Design the block that passes clamping force from a steel core clamp into a transformer coil. Four stand on each end of three coils. Positions are from the coil's axis.
- Height between the coil's end ring and the clamp's flange: 43 mm.
- The flange is earthed and covers 80 to 140 mm in front of the axis, and the same behind. The blocks' centres are 75 mm to either side.
- Under the 10 mm ring lie the 400 V winding, radius 89 to 111 mm, and the 10 kV winding, radius 123 to 153 mm. Both must be pressed. The 10 kV wire ends 35 mm short of the ring's outer face.
- Two leads 40 mm wide, one above the other, leave between the two front blocks at the coil's upper end.
- The ring has 16 oil holes, 16 mm across, evenly spaced on a radius of 117 mm, the first 11.25° from the line through the three coils' axes. Each is the only opening at that end for one of the 16 oil channels inside the 10 kV winding, and must stay open.
- Load: at most 15 kN, half a tie rod's pull. On the most heavily loaded blocks it comes through the flange from a bar that covers 90 to 140 mm from the axis.
- Insulation: 75 kV impulse, under oil at up to about 100 °C.
- 7200 a year.

The block is a strut and an insulator at once: it carries up to 15 kN and stands between a 10 kV coil and earthed steel. Densified wood does both under oil. At 7200 a year the shape should cost one cut, so it is a block of 40 x 54 x 43 mm, sawn from a planed bar, with one groove and no holes.

The 43 mm height fills the space and keeps the 10 kV wire 78 mm from the flange.

In depth it runs from 80 to 134 mm from the axis. On the block's centre line the outer winding ends at 133 mm, so the block reaches across it. The inner corner lies 97 mm from the axis and so stands over the 400 V winding too; the ring spreads the force between them.

The bar covers 44 mm of the depth, and the pressure there is 15,000/(40 x 44) = 8.5 MPa. With a width of 40 mm, the front pair leaves 110 mm for the leads.

A flat face would shut an oil hole. The hole's centre lies 65 mm to the side of the axis and 97 mm in front of or behind it, so a flat face would cover all of it, and 4 of the 16 channels inside the 10 kV winding would be closed at both ends. The face on the ring therefore has a groove across the whole 40 mm width, 18 mm wide and 8 mm deep, with its middle 17 mm from the side toward the core. It runs from 88 to 106 mm from the axis, and the hole from 89.3 to 105.3 mm. Its two open ends give the oil 2 x 18 x 8 = 288 mm², more than the hole's 201 mm².

The groove is planed along a bar of 54 x 43 mm, so each block still costs one cut. It leaves 36 mm of the depth on the ring, at 15,000/(40 x 36) = 10.4 MPa: 8 mm on the side toward the core, which reaches over the 400 V winding, and 28 mm on the other. The middle of these two areas together lies (8 x 84 + 28 x 120)/36 = 112 mm from the axis, right under the middle of the bar's 44 mm, so the load doesn't tip the block.

One block serves all places, turned so that the groove lies on the ring and the 8 mm side is toward the core. The other way round it would shut the hole.

The model, in build123d:

```python
"""End block. The origin is the middle of its face on the ring, 75 mm to the side of the coil's axis and 107 mm in front of or behind it.
x runs along the width, y along the depth, away from the core, and z along the height, away from the ring."""

from math import acos, sin, tan
from build123d import *

SKID_H = 100
FLOOR_T = 6
FLOOR_Z = SKID_H + FLOOR_T
WINDOW_H = 460
CORE_STEPS = [(160, 57), (145, 88), (125, 115), (100, 137), (70, 154)]  # strip width, stack
STRIP_W = CORE_STEPS[0][0]
FOOT_T = 20
PAD_T = 3
YOKE_SPAN = WINDOW_H + STRIP_W
YOKE_ZS = [FLOOR_Z + FOOT_T + PAD_T + STRIP_W / 2 + k * YOKE_SPAN for k in (0, 1)]
CORE_Z = sum(YOKE_ZS) / 2
CLAMP_H = 140
CLAMP_TOP = YOKE_ZS[1] + STRIP_W / 2 + PAD_T
CLAMP_ZS = (FLOOR_Z + FOOT_T + CLAMP_H / 2, CLAMP_TOP - CLAMP_H / 2)
COIL_H = 400
COIL_Z0 = CORE_Z - COIL_H / 2
RING_T = 10
BLOCK_W = 40
BLOCK_L = 54
BLOCK_H = COIL_Z0 - RING_T - CLAMP_ZS[0] - CLAMP_H / 2
GROOVE_W = 18  # keeps the ring's oil hole open, 16 across
GROOVE_DEPTH = 8
GROOVE_IN = 17  # its middle, from the side toward the core


def outline(points):
    """A face through (x, y) or (x, y, corner radius)."""
    if sum(a[0] * b[1] - a[1] * b[0] for a, b in zip(points, [*points[1:], points[0]])) < 0:
        points = points[::-1]
    corners = []
    for k, point in enumerate(points):
        here = Vector(*point[:2])
        if len(point) < 3 or not point[2]:
            corners.append([here])
            continue
        a, b = ((Vector(*points[n % len(points)][:2]) - here).normalized() for n in (k - 1, k + 1))
        half, r = acos(a.dot(b)) / 2, point[2]
        corners.append([here + a * (r / tan(half)), here + (a + b).normalized() * (r / sin(half) - r), here + b * (r / tan(half))])
    edges = []
    for corner, following in zip(corners, [*corners[1:], corners[0]]):
        if len(corner) == 3:
            edges.append(Edge.make_three_point_arc(*corner))
        if (following[0] - corner[-1]).length > 1e-6:
            edges.append(Edge.make_line(corner[-1], following[0]))
    return Face(Wire(edges))


def oblong(x0, x1, y0, y1, r=0):
    return [(x0, y0, r), (x1, y0, r), (x1, y1, r), (x0, y1, r)]


def plate(corners, t, holes=()):
    """A flat piece from z = 0 to t, with holes (x, y, diameter)."""
    with BuildPart() as piece:
        with BuildSketch():
            add(outline(corners))
            for x, y, d in holes:
                with Locations((x, y)):
                    Circle(d / 2, mode=Mode.SUBTRACT)
        extrude(amount=t)
    return piece.part


w = BLOCK_W
h = BLOCK_L
t = BLOCK_H
r = 0
holes = ()

with BuildPart() as block:
    add(plate(oblong(-w / 2, w / 2, -h / 2, h / 2, r), t, holes))
    with Locations((0, GROOVE_IN - h / 2, 0)):
        Box(w + 2, GROOVE_W, 2 * GROOVE_DEPTH, mode=Mode.SUBTRACT)

result = block.part
```
